Each front corner of a hand truck's load platform stands on a swivel castor. Design the piece that joins castor and corner.

Datum: the castor's stem axis, and the underside of the frame tubes as z = 0, up positive.

- Two aluminium tubes, 25 mm wide and 40 mm high, meet at the corner in a welded mitre. Their outer faces lie 34 mm from the stem axis, their inner faces 9 mm.
- The castor has an M10 stem, 18 mm long and coated with thread lock, above a flat seat 44 mm across. The seat must lie at z = −5 for the platform to stand level.
- A deck covers the corner at z = 40.
- The floor pushes up with 700 N, 33 mm off the stem axis in any direction.
- The joint works in rain and under constant vibration.

Quantity: 2,000 a year.

The stem needs thread, but only 5 mm separates the castor's seat from the tubes. Five millimetres is half a diameter for M10, too little in aluminium under vibration. The space inside the corner is free, so the thread goes up there.

The part is milled from 6061-T6 flat bar, which welds to the tubes. An 80 × 80 × 5 mm plate lies under both tubes, flush with their outer faces. From it rises a 26 mm square pad, 20 mm high from the seat and tapped M10 right through, so all 18 mm of the stem engage.

The pad stands 0.5 mm clear of the tubes' inner faces. Its 4 mm corner radius leaves about 2 mm for the weld in the mitre. The thread sits off the pad's centre because the stem axis is only 9 mm from the tubes; 3.5 mm of wall remains on the thin sides.

CAD program (OpenSCAD, mm):

```openscad
// Castor plate. The origin is on the stem axis at the castor's seat, 5 mm below the tubes' underside.

$fn = 96;

FRAME_W = 25;
NOSE_X = -535;
CASTOR_X = -501;
CASTOR_PLATE = 80;
CASTOR_PLATE_T = 5;
CASTOR_PAD = 26;
CASTOR_PAD_H = 20;
CASTOR_PAD_R = 4;
STEM_D = 10;
eps = 0.01;

// their middles, on the corner's diagonal
CASTOR_PLATE_AT = NOSE_X - CASTOR_X + CASTOR_PLATE / 2;
CASTOR_PAD_AT = NOSE_X + FRAME_W + 0.5 - CASTOR_X + CASTOR_PAD / 2;

module rounded_square(size, r) {
    offset(r = r)
        square(size - 2 * r, center = true);
}

difference() {
    union() {
        translate([CASTOR_PLATE_AT - CASTOR_PLATE / 2, CASTOR_PLATE_AT - CASTOR_PLATE / 2, 0])
            cube([CASTOR_PLATE, CASTOR_PLATE, CASTOR_PLATE_T]);
        translate([CASTOR_PAD_AT, CASTOR_PAD_AT, 0])
            linear_extrude(height = CASTOR_PAD_H)
                rounded_square(CASTOR_PAD, CASTOR_PAD_R);
    }
    translate([0, 0, -eps])
        cylinder(d = STEM_D, h = CASTOR_PAD_H + 2 * eps);
}
```
